Close and drive the left end of a mop roller. The roller's core is an aluminium tube, 32 outside with a 1.5 wall, and its end face is the datum. A six-ribbed driving stub, 7 across the root and 9.4 over the ribs, with ribs 2.2 wide, points into the tube along its axis. Its tip lies 3.5 inside the datum, and the ribs are chamfered by 1 there. The stub has its full size 9 outside the datum, and tapers from there by 0.5 degrees a side toward the tip. The roller is slid sideways on to the stub by hand, without looking.

Outside the datum, 3 mm are free before the pile's end. The torque is 1 N m, with peaks of 1.5, at 300 rpm. Everything outside is soaked in dirty water and detergent, and none may get into the tube, where it would go foul and unbalance the roller. Quantity: 4,000 a year.

Dirty water decides this part: the socket must be blind. I leave a 2.5 mm floor behind it, so the plug closes the tube as well as driving it. Glass-filled PBT keeps its size when wet, which the socket's fit relies on.

The plug goes 12 into the tube. The play on the diameter for adhesive is 0.15 at the flange and grows with the plug's draft to 0.43 at 11 deep, so the adhesive must fill a gap of 0.22 a side. A flange 2 thick and 31.6 across stops it at the tube's end and stays inside the tube's outline. The bond hardly works: 1.5 N m at a radius of 14.4 is 104 N, over about 1,000 mm², or 0.1 MPa.

The socket follows the stub's six ribs, and at its mouth is 0.1 larger all round than the stub's full size. Its 0.5 degree draft runs parallel to the stub's taper, so the gap is 0.16 a side all along. The draft serves the mould: over the stub's length in the socket it opens by only 0.05 a side. What helps a blind hand is the chamfer on the stub's ribs; the roller is then turned, by less than 60 degrees, until they drop in. The socket is 11.5 deep, and the stub fills the first 5.5.

A solid plug of this size would sink and warp. A ring-shaped hollow from the inner end leaves a 2.5 wall at the tube and a hub of 14 round the socket.

The model, in OpenSCAD:

```openscad
// Roller drive plug.

$fn = 96;

THIN = 2.5;
DRAFT = 1;
BOND = 0.15;  // on the diameter: play of a bonded seat
SPLINE_ROOT = 7;
SPLINE_TIP = 9.4;
SPLINE_RIB = 2.2;
ROLLER_TUBE = [32, 1.5];
eps = 0.01;

tube_size = ROLLER_TUBE;
flange_r = 15.8;
flange_t = 2;
socket_floor = THIN;

r = tube_size[0] / 2 - tube_size[1] - BOND / 2;

// The six-ribbed coupling of a brush or roller, grown by grow0 at its floor and by grow1 at its top.
module spline(h, grow0, grow1) {
    tip = SPLINE_TIP + 2 * grow0;
    rib = SPLINE_RIB + 2 * grow0;
    cylinder(h = h, r1 = SPLINE_ROOT / 2 + grow0, r2 = SPLINE_ROOT / 2 + grow1);
    for (a = [0, 60, 120])
        rotate([0, 0, a])
            linear_extrude(height = h, scale = [(SPLINE_TIP + 2 * grow1) / tip, (SPLINE_RIB + 2 * grow1) / rib])
                square([tip, rib], center = true);
}

module spline_socket(start, end, grow, draft) {
    translate([0, 0, end])
        spline(start - end + eps, grow - (start - end) * tan(draft), grow + eps * tan(draft));
}

// A ring-shaped pocket, at full size at start and narrowing upwards to end.
module ring_pocket(r_in, r_out, start, end, draft) {
    lean = (end - start) * tan(draft);
    flare = eps * tan(draft);
    rotate_extrude()
        polygon([
            [r_in - flare, start - eps],
            [r_out + flare, start - eps],
            [r_out - lean, end],
            [r_in + lean, end]
        ]);
}

difference() {
    rotate_extrude()
        polygon([
            [0, flange_t],
            [flange_r, flange_t],
            [flange_r, 0],
            [r, 0],
            [r - 0.14, -11],
            [r - 0.6, -12],
            [0, -12]
        ]);
    ring_pocket(7, r - 2.5, -12, flange_t - THIN, DRAFT);
    spline_socket(flange_t, socket_floor - 12, 0.1, 0.5);
}
```
